Needed: the arm that turns a standard servo's rotation into the push of a link, in a model submarine's steering. Heights are from the end of the servo's spline.

- Spline: 25 teeth, 5.9 mm outside and 5.4 at the root, 3.8 mm long above the servo's case, with an M3 thread in its middle.
- Link pin: 1.95 mm, parallel to the spline, 11 mm from its axis.
- The link is 2 mm thick and its underside passes at 1.6 mm; the pin's clip leaves 2.2 mm below that for the arm.
- Swing up to 47° either way.
- Torque: 0.13 N m lasting, 0.4 N m stalled. At full swing the stalled servo loads the pin with 62 N.
- Dry, no lubrication; 4,000 a year.

Acetal runs on a metal pin without oil and moulds sharp spline teeth, so hub, teeth and arm come out of the tool together. Only the 2 mm pin hole is drilled in a jig, for a close and square fit.

The clip leaves 2.2 mm for the arm, so it is 2 thick, with its top at 1.5 mm, just under the link. At 6.4 wide it is strong enough. Beside the hub, 6.5 mm from the pin, a stall bends it sideways with 36.4 × 6.5 = 236 N mm, and 236 / (2 × 6.4² / 6) gives 17 MPa. At full swing √(62² − 36.4²) = 50 N also acts along the arm, which adds 50 / (2 × 6.4) = 4 MPa. The link's middle lies 2.1 mm above the arm's, so this force bends the arm up or down too, with 50 × 2.1 = 105 N mm, and 105 / (6.4 × 2² / 6) gives 25 MPa. Together that is 46 MPa in a stall, where acetal yields at about 65, and 15 MPa under the lasting torque. The pin's 62 N bears on the hole with 16 MPa.

The 9 mm hub reaches 3.3 mm down the spline and stops 0.5 short of the case. Its sockets have 0.02 mm of play on the teeth. Above them a 1.5 mm roof with a 3.2 mm hole takes the M3 screw, which pulls the horn down on the spline's end.

The part in CadQuery (millimetres):

```python
"""Servo horn."""

import math

import cadquery as cq

DRAFT = 1
LEVER = 11  # from the spline's axis to the link pin
LINK_HOLE_D = 2
SPLINE_D, SPLINE_ROOT_D, SPLINE_TEETH, SPLINE_FROM, SPLINE_TOP = 5.9, 5.4, 25, 11.6, 15.4
HORN_HUB_D, HORN_ROOF, HORN_T, HORN_W = 9, 1.5, 2, 6.4


def spline(z, play=0.0):
    """The standard servo's 25-tooth spline."""
    corners = []
    for k in range(2 * SPLINE_TEETH):
        r = (SPLINE_ROOT_D if k % 2 else SPLINE_D) / 2 + play
        a = math.radians(90 + k * 180 / SPLINE_TEETH)
        corners.append((r * math.cos(a), r * math.sin(a)))
    return cq.Workplane("XY", origin=(0, 0, z)).polyline(corners).close()


HORN_HUB_H = SPLINE_TOP - SPLINE_FROM - 0.5


def horn_moulding():
    """The spline's end lies at z = 0; the arm points along y."""
    base = cq.Workplane("XY", origin=(0, 0, HORN_ROOF - HORN_T))
    arm = base.center(0, LEVER / 2).slot2D(LEVER + HORN_W, HORN_W, 90).extrude(HORN_T)
    hub = base.circle(HORN_HUB_D / 2).extrude(-(HORN_HUB_H + HORN_ROOF - HORN_T), taper=DRAFT)
    bore = cq.Workplane("XY").circle(3.2 / 2).extrude(2 * HORN_ROOF, both=True)
    return (
        base.circle(HORN_HUB_D / 2)
        .extrude(HORN_T)
        .union(arm)
        .union(hub)
        .cut(spline(0, 0.02).extrude(-HORN_HUB_H))
        .cut(bore)
    )


link_hole = cq.Workplane("XY").center(0, LEVER).circle(LINK_HOLE_D / 2).extrude(HORN_T, both=True)

result = horn_moulding().cut(link_hole)
```
